Design the ring that sets an enlarger lens's aperture, by touch in the dark. Heights are in mm over the lens's rear face; angles run anticlockwise seen from the front.

It turns 76° anticlockwise, plus 0.5° at each end, on a journal 43.54 across from 33.6 to 37.6. Below that the neck is 44.2 across, down to a shoulder at 30. A cell's foot, 48.4 across, holds the ring down at 37.6; a tube spanner that wide must reach it from the front.

A 2 mm ball pushes up with 2.8 N at radius 23.35, 185°, and must mark turns of 0, 11, 28, 41, 55, 66 and 76°. The neck's index, at 287.5° and height 31.9, shows the setting. The neck's slot, from 57° to 139°, stays covered.

An M2 × 0.25 screw at 60°, height 31.9, seats its 2.8 mm head at radius 24.65 and takes 2 N·m. The cap's bead, 59.5 across, needs 0.5 of stretch. 1,000 a year.

The cap's bead fixes the rim at 60 mm. The journal is much smaller, so a cone joins the two, and its open inside lets the spanner reach the foot.

I turn the ring from brass C360 tube and lacquer it black, with the journal bare. The bore is 43.6 mm, for 0.03 mm of radial play. A skirt with a 44.6 mm bore covers the neck's slot and ends 0.2 mm above the shoulder.

Seven conical dimples under the skirt, 1.2 mm wide with 30° flanks, catch the ball. Seven drilled dots on the cone match them. A 99° window in the skirt shows the index at every setting, with 11.5° to spare at each end.

The rim has 120 straight flutes, 0.4 mm deep, for grip in the dark. A milled flat at radius 24.65 gives the screw's head a square seat.

The model, in CadQuery:

```python
"""Aperture ring."""

from math import cos, radians, sin, tan
import cadquery as cq

EDGE, SMALL_EDGE = 0.3, 0.2  # the rim's chamfers; how far above the neck's step the skirt's bore starts to narrow
SHOULDER_Z = 30
SKIRT_R = 24.75
NECK_STEP_Z = 33.6
JOURNAL_R, NECK_Z = 21.8, 37.6  # the greased journal lies above window and drive slot
BORE_R = 19.7
INDEX_ANGLE = 287.5
END_PLAY, SKIRT_IN_R = 0.2, 22.3  # it clears the barrel's shoulder and neck
RIM_R, RIM_IN_R, KNURL_Z, TOP_Z = 30, 28.9, 47.7, 53
KNURL_TEETH, KNURL_DEPTH = 120, 0.4
FLUTE_R = 0.75  # the knurl's vee grooves are milled as round flutes
CONE_LOW_R, CONE_LOW_Z, CONE_TOP_R, WELL_R = 25.1, 33.9, 29, 24.5
SKIRT_Z, WINDOW_Z = SHOULDER_Z + END_PLAY, 33.4
WINDOW_FROM, WINDOW_TO = 200, 299
DOT_D, DOT_DEPTH, DOT_Z = 0.6, 0.3, 34.8
CLICKS = (0, 11, 28, 41, 55, 66, 76)  # the ring's turn to f/4.5, 5.6, 8, 11, 16, 22 and 32
DRIVE_ANGLE, DRIVE_Z, FLAT_R = 60, 31.9, 24.65  # at the back
SCREW_D = 2
CLICK_ANGLE = 185
CLICK_R = 23.35
DIMPLE_D = 1.2
DIMPLE_RAMP = 30
DIMPLE_DEPTH = DIMPLE_D / 2 * tan(radians(DIMPLE_RAMP))


def polar(r, angle, z=0):
    return r * cos(radians(angle)), r * sin(radians(angle)), z


def radial(r, angle, z):
    """A plane at radius r that faces away from the lens's axis; its x is level."""
    return cq.Plane(origin=polar(r, angle, z), xDir=polar(1, angle + 90), normal=polar(1, angle))


DOT_R = CONE_LOW_R + (CONE_TOP_R - CONE_LOW_R) * (DOT_Z - CONE_LOW_Z) / (KNURL_Z - CONE_LOW_Z)

ring = (
    cq.Workplane("XZ")
    .polyline([
        (SKIRT_IN_R, SKIRT_Z), (SKIRT_R, SKIRT_Z), (SKIRT_R, WINDOW_Z), (CONE_LOW_R, CONE_LOW_Z),
        (CONE_TOP_R, KNURL_Z), (RIM_R - EDGE, KNURL_Z), (RIM_R, KNURL_Z + EDGE), (RIM_R, TOP_Z - EDGE),
        (RIM_R - EDGE, TOP_Z), (RIM_IN_R, TOP_Z), (WELL_R, NECK_Z), (JOURNAL_R, NECK_Z),
        (JOURNAL_R, NECK_STEP_Z + SKIRT_IN_R - JOURNAL_R + SMALL_EDGE), (SKIRT_IN_R, NECK_STEP_Z + SMALL_EDGE),
    ])
    .close()
    .revolve(360, (0, 0, 0), (0, 1, 0))
)

# straight knurl
flutes = (
    cq.Workplane("XY", origin=(0, 0, KNURL_Z))
    .polarArray(RIM_R - KNURL_DEPTH + FLUTE_R, 0, 360, KNURL_TEETH)
    .circle(FLUTE_R)
    .extrude(TOP_Z - KNURL_Z)
)
ring = ring.cut(flutes)

# window under the scale
window = (
    cq.Workplane("XZ")
    .rect(RIM_R, WINDOW_Z, centered=False)
    .revolve(WINDOW_TO - WINDOW_FROM, (0, 0, 0), (0, 1, 0))
    .rotate((0, 0, 0), (0, 0, 1), WINDOW_FROM)
)
ring = ring.cut(window)

for turn in CLICKS:
    dot = cq.Workplane(radial(DOT_R, INDEX_ANGLE - turn, DOT_Z)).circle(DOT_D / 2).extrude(DOT_DEPTH, both=True)
    # click dimples
    dimple = cq.Solid.makeCone(
        DIMPLE_D / 2, 0, DIMPLE_DEPTH, pnt=cq.Vector(*polar(CLICK_R, CLICK_ANGLE - turn, SKIRT_Z))
    )
    ring = ring.cut(dot).cut(cq.Workplane(obj=dimple))

# flat for the drive screw's head
flat = cq.Workplane(radial(FLAT_R, DRIVE_ANGLE, 0)).box(RIM_R, WINDOW_Z, RIM_R, centered=(True, False, False))
ring = ring.cut(flat)

# M2 for the drive screw
screw_hole = (
    cq.Workplane(radial(FLAT_R, DRIVE_ANGLE, DRIVE_Z))
    .circle(SCREW_D / 2)
    .extrude(-(FLAT_R - BORE_R))
)
ring = ring.cut(screw_hole)

result = ring
```
